Inside a two-lobed vane motor, this part carries the vanes and turns the shaft. Peak torque is 790 N m. Oil at 250 bar presses on it from two opposite sides at once.

Heights are from the motor's floor; the ceiling is at 52. The cam round it has a smallest radius of 51. The shaft has a ground seat of 54.47 diameter from 1.5 to 22, then an involute spline from 32 to 51: module 0.8, 65 teeth, pressure angle 20 degrees, 54 over the tips. Under the seat the shaft widens in a cone, to 55.8 diameter at the floor and 58 at 2.5 below it. The shaft enters from below.

Eight vanes, equally spaced, are 7.93 thick and 16.5 deep. Their tips travel from radius 50.9 to 57.9. Three small springs behind each vane need a floor to stand on. The part must find its own height between floor and ceiling. Oil is the only lubricant.

Two faces seal against floor and ceiling, so the height is 51.96: 0.04 of play in all, with the rotor free to slide on the shaft. The diameter of 101 clears the cam by 0.5 at its narrowest.

The slots are 8 wide, which gives the vanes 0.07 of play. Their floor is at radius 34, just under a vane pressed fully in. Fully out, a vane is still held over 9 mm. Two 5 mm holes round the corners of each floor, where a hardened part would crack.

Only 6.75 is left between floor and bore, and 5.5 at the lower face, where the bore flares to 57 to clear the shaft's cone. The oil squeezes this wall from two sides. A ground bore of 54.5 therefore sits on the shaft's seat with 0.03 of play, which keeps the rotor round. The spline above takes the torque alone: 790 N m is 30 kN at its radius, under 20 MPa on the teeth.

It is turned from 16MnCr5 tube, broached and slotted, then case-hardened and ground on bore, faces and slots.

The model, in CadQuery:

```python
"""Rotor. It floats between the motor's floor and ceiling: a plain bore on the shaft's seat, and a spline above it for the torque."""

from math import acos, cos, degrees, pi, radians, sin, tan
import cadquery as cq


def polar(r, angle, about=(0, 0)):
    return about[0] + r * cos(radians(angle)), about[1] + r * sin(radians(angle))


DECK_Z = 473
FLANGE_H = 55
COLLAR_H = 7
COVER_FROM = DECK_Z + FLANGE_H + COLLAR_H + 1
COVER_H = 41
RING_H = 52
COVER_REGISTER = 3
COVER_FACE = COVER_H - COVER_REGISTER
RING_Z = COVER_FROM + COVER_FACE
ROTOR_FROM = RING_Z - DECK_Z
SPLINE_MODULE, SPLINE_TEETH, SPLINE_SHIFT, SPLINE_ANGLE, SPLINE_PLAY = 0.8, 65, 0.25, 20, 0.05  # involute; the rotor slides on them
SPLINE_D = SPLINE_MODULE * (SPLINE_TEETH + 2 + 2 * SPLINE_SHIFT)
SPLINE_FROM = ROTOR_FROM + 32
ROTOR_BORE = 54.5
ROTOR_D, ROTOR_H, HUB_RECESS_D, HUB_RECESS = 101, RING_H - 0.04, 57, 2.5
VANES = 8
VANE_SLOT = 8
VANE_L = 16.5
SLOT_FLOOR = 34
ROOT_HOLE_D, ROOT_HOLE_PITCH = 5, 6  # two drilled holes round the corners of each slot's floor
ROOT_HOLE_AT = SLOT_FLOOR + ROOT_HOLE_D / 2
VANE_ANGLES = [360 / VANES * (k + 0.5) for k in range(VANES)]


def spline(root_d, tip_d, play):
    """The section of the involute teeth between two diameters, each tooth thicker by play."""
    pitch_r, pressure = SPLINE_MODULE * SPLINE_TEETH / 2, radians(SPLINE_ANGLE)
    thickness = SPLINE_MODULE * (pi / 2 + 2 * SPLINE_SHIFT * tan(pressure)) + play

    def flank(middle, side):
        radii = root_d / 2, (root_d + tip_d) / 4, tip_d / 2
        leans = [acos(min(pitch_r * cos(pressure) / r, 1)) for r in radii]
        return [polar(r, middle + side * degrees(thickness / 2 / pitch_r + tan(pressure) - pressure - tan(lean) + lean)) for r, lean in zip(radii, leans)]

    step = 360 / SPLINE_TEETH
    sketch = cq.Workplane("XY").moveTo(*flank(0, -1)[0])
    for k in range(SPLINE_TEETH):
        rise, fall, following = flank(k * step, -1), flank(k * step, 1), flank((k + 1) * step, -1)
        sketch = (
            sketch.threePointArc(rise[1], rise[2])
            .threePointArc(polar(tip_d / 2, k * step), fall[2])
            .threePointArc(fall[1], fall[0])
            .threePointArc(polar(root_d / 2, (k + 0.5) * step), following[0])
        )
    return sketch.close()


HUB = (SPLINE_D - 4 * SPLINE_MODULE, SPLINE_D + 0.3, SPLINE_PLAY)
HUB_FROM, HUB_LEAD = SPLINE_FROM - ROTOR_FROM, 2
ROTOR_OUTSIDE = [(ROTOR_D / 2, 0), (ROTOR_D / 2, ROTOR_H)]
ROTOR_INSIDE = [(HUB[0] / 2 + HUB_LEAD, ROTOR_H), (HUB[0] / 2, ROTOR_H - HUB_LEAD), (HUB[0] / 2, HUB_FROM), (ROTOR_BORE / 2, HUB_FROM - HUB_LEAD), (ROTOR_BORE / 2, HUB_RECESS), (HUB_RECESS_D / 2, 0)]

vane_places = cq.Workplane("XY").polarArray(ROOT_HOLE_AT, VANE_ANGLES[0], 360, VANES)
vane_slots = vane_places.rect(VANE_L, VANE_SLOT, centered=(False, True)).extrude(ROTOR_H)
root_holes = (
    cq.Workplane("XY")
    .polarArray(ROOT_HOLE_AT, VANE_ANGLES[0], 360, VANES)
    .slot2D(ROOT_HOLE_PITCH + ROOT_HOLE_D, ROOT_HOLE_D, 90)
    .extrude(ROTOR_H)
)

result = (
    cq.Workplane("XZ")
    .polyline(ROTOR_OUTSIDE + ROTOR_INSIDE)
    .close()
    .revolve(360, (0, 0, 0), (0, 1, 0))
    .cut(spline(*HUB).extrude(ROTOR_H))
    .cut(vane_slots)
    .cut(root_holes)
)
```
